- The middle housing of an electric linear actuator: it holds the stator and thrust bearings, and sheds the motor's heat (about 92 W) to still air.
- Stations are measured from its front end; the rear housing seats at 203 mm.
- Front: a 62 mm spigot, 11 mm long, clamps the bearings' outer rings through a 1 mm shim. Bearing outer rings, 62 mm, lie from 12 to 40 mm and push rearward with up to 11.4 kN.
- Stator: 67.85 mm across, bonded in, from 60 to 136 mm. Its end turns, 64.4 mm across, start at 51.5 mm.
- Rear: a 68 mm spigot, 8 mm long.
- Four 6 mm tie rods pass on a 63.5 mm square and clamp the ends with 34 kN.
- On top, centred at 162.5 mm: a connector block with M2.5 screws on 38 x 26 mm, a 21.9 mm wire sleeve and, 14.5 mm to one side, an M3 earth screw.
- Two 3 mm dowels align the ends, one in each, 32.5 mm below the axis and 20 mm to the side away from the earth screw.
- Bay: 90 mm wide. 1,000 a year.

Everything outside is the same along the whole length, so I extrude the profile in 6063 and saw it to 203 mm. It is 74.5 mm across its flats. The corners are relieved, and the tie rods pass outside the wall with 2.6 mm of air. Six grooves in each side add about 15% to the outline for cooling.

The bores are cut from both ends. From the front, 62 mm runs to a shoulder at 40 mm, where the throat narrows to 56 mm. That leaves 556 mm² of shoulder, of which the ring's 1 mm corner leaves 364 mm² in contact. The spigot's clamp can add up to the tie rods' 34 kN to the 11.4 kN of thrust: 45.4 kN, or 125 MPa. 6063-T6 yields at 170 MPa or more, so the shoulder holds. From the rear, 68 mm runs to a step at 60 mm that locates the stator, with 0.075 mm all round for the adhesive. A 65 mm room ahead of it clears the end turns.

The wall is 3.25 mm at the middle of each flat. The block's screws sit 19 mm off centre, where it is about 9 mm thick, so their holes stay blind. A 22 mm hole takes the wire sleeve.

The part in FreeCAD (millimetres):

```python
"""Case. z = 0 is its front end and y points up. Sizes ending in _AT are measured from the faceplate's front face, 12 ahead of that end."""

import math

import FreeCAD as App
import Part
from FreeCAD import Vector

LEAD_IN = 0.5  # chamfer on seats and spigots
DOWEL_SEAT = 2.98
DOWEL_DEPTH = 5
DOWEL_XY = (20, -32.5)
FACE_T = 12
FACE_SPIGOT_L = 11  # clamps the front bearings' outer rings through the shim
CASE_W, CASE_L = 74.5, 203
CASE_FLAT = 52  # width of each flat side between the corner reliefs
CASE_TOP_R, CASE_SIDE_R, CASE_RELIEF_R = 3, 2, 6  # edges of top and bottom, edges of the sides, corner reliefs
CASE_GROOVES = [(8.6, 1, 0.5), (13.2, 2.8, 1.8), (19.3, 4.6, 3.4)]  # height from the axis, width, depth
CASE_GROOVE_R = 0.4
CASE_THROAT_D, CASE_THROAT_L = 56, 6  # shoulder behind the front bearings
END_TURN_ROOM_D = 65
WIRE_HOLE_D = 22
EARTH_X = 14.5
CASE_AT = FACE_T
BLOCK_SCREWS = (38, 26)
BLOCK_SCREW_D = 2.5
BLOCK_TAP_DEPTH, BLOCK_DRILL_DEPTH = 5, 6.5
POWER_AT = 174.5
FLANGE_SCREW_D = 3
FRONT_BEARING = (35, 62, 14, 8, 15)  # 7007, a matched pair whose light preload is ground in: it is set once the outer rings touch
SHIM_GAP = 1
FACE_SPIGOT_AT = FACE_T + FACE_SPIGOT_L
FRONT_BEARING_AT = FACE_SPIGOT_AT + SHIM_GAP
SHOULDER_AT = FRONT_BEARING_AT + 2 * FRONT_BEARING[2]
STATOR_AT = 72
STATOR_SEAT_D = 68
TAP_DRILL = {2.5: 2.05, 3: 2.5, 4: 3.3, 6: 5}


def grid(width, length):
    return [(x * width / 2, y * length / 2) for x, y in ((1, 1), (-1, 1), (-1, -1), (1, -1))]


def half_section(points):
    """The half section of a turned piece, from (diameter, z) corners."""
    corners = [Vector(d / 2, 0, z) for d, z in points]
    return Part.Face(Part.makePolygon(corners + corners[:1]))


def turned(points):
    return half_section(points).revolve(Vector(0, 0, 0), Vector(0, 0, 1), 360)


def rounded_face(corners):
    """A face in XY from square (x, y, radius) corners; radius 0 leaves a corner sharp."""
    points = [Vector(x, y, 0) for x, y, radius in corners]
    arcs, ends = [], []
    for i, (x, y, radius) in enumerate(corners):
        p = points[i]
        back = (points[i - 1] - p).normalize()
        ahead = (points[(i + 1) % len(points)] - p).normalize()
        start, end = p + back * radius, p + ahead * radius
        middle = p + (back + ahead) * (radius * (1 - math.sqrt(0.5)))
        arcs.append(Part.Arc(start, middle, end).toShape() if radius else None)
        ends.append((start, end))
    edges = []
    for i, arc in enumerate(arcs):
        edges.append(Part.LineSegment(ends[i - 1][1], ends[i][0]).toShape())
        if arc:
            edges.append(arc)
    return Part.Face(Part.Wire(edges))


def blind_hole(spot, outward, d, depth, tap_depth=0):
    """A drilled hole with its point, going in from spot against outward; with tap_depth, tapped to d so far."""
    drill = TAP_DRILL[d] if tap_depth else d
    thread = [(d, -tap_depth), (drill, -tap_depth)] if tap_depth else []
    hole = turned([(0, 0), (d, 0), *thread, (drill, -depth), (0, -depth - 0.18 * drill)])
    hole.Placement = App.Placement(spot, App.Rotation(Vector(0, 0, 1), outward))
    return hole


def dowel_hole(d, z, way):
    return blind_hole(Vector(*DOWEL_XY, z), Vector(0, 0, -way), d, DOWEL_DEPTH)


def case_section():
    """The extruded outline: four flats, relieved corners for the tie rods, and cooling grooves in both sides."""
    side, flat = CASE_W / 2, CASE_FLAT / 2
    quarter = []
    for height, width, depth in CASE_GROOVES:
        low, high = height - width / 2, height + width / 2
        quarter += [(side, low, 0), (side - depth, low, CASE_GROOVE_R), (side - depth, high, CASE_GROOVE_R), (side, high, 0)]
    quarter += [(side, flat, CASE_SIDE_R), (flat, flat, CASE_RELIEF_R), (flat, side, CASE_TOP_R)]
    half = quarter + [(-x, y, r) for x, y, r in reversed(quarter)]
    return rounded_face(half + [(-x, -y, r) for x, y, r in half])


BEARING_SEAT_L = SHOULDER_AT - CASE_AT
STATOR_SEAT_Z = STATOR_AT - CASE_AT
CASE_FRONT_BORE = [(FRONT_BEARING[1] + 2 * LEAD_IN, 0), (FRONT_BEARING[1], 0.9), (FRONT_BEARING[1], BEARING_SEAT_L), (CASE_THROAT_D, BEARING_SEAT_L), (CASE_THROAT_D, BEARING_SEAT_L + CASE_THROAT_L)]
CASE_REAR_BORE = [(END_TURN_ROOM_D, BEARING_SEAT_L + CASE_THROAT_L), (END_TURN_ROOM_D, STATOR_SEAT_Z), (STATOR_SEAT_D, STATOR_SEAT_Z), (STATOR_SEAT_D, CASE_L - 0.9), (STATOR_SEAT_D + 2 * LEAD_IN, CASE_L)]

case = case_section().extrude(Vector(0, 0, CASE_L))
case = case.cut(turned([(0, 0), *CASE_FRONT_BORE, *CASE_REAR_BORE, (0, CASE_L)]))

up = Vector(0, 1, 0)
power = Vector(0, CASE_W / 2, POWER_AT - CASE_AT)
case = case.cut(Part.makeCylinder(WIRE_HOLE_D / 2, CASE_W / 4, power, -up))
case = case.cut(Part.makeCylinder(FLANGE_SCREW_D / 2, CASE_W / 4, power + Vector(-EARTH_X, 0, 0), -up))
for x, z in grid(*BLOCK_SCREWS):
    case = case.cut(blind_hole(power + Vector(x, 0, z), up, BLOCK_SCREW_D, BLOCK_DRILL_DEPTH, BLOCK_TAP_DEPTH))
case = case.cut(dowel_hole(DOWEL_SEAT, 0, 1))
case = case.cut(dowel_hole(DOWEL_SEAT, CASE_L, -1))

result = case
Part.show(result)
```
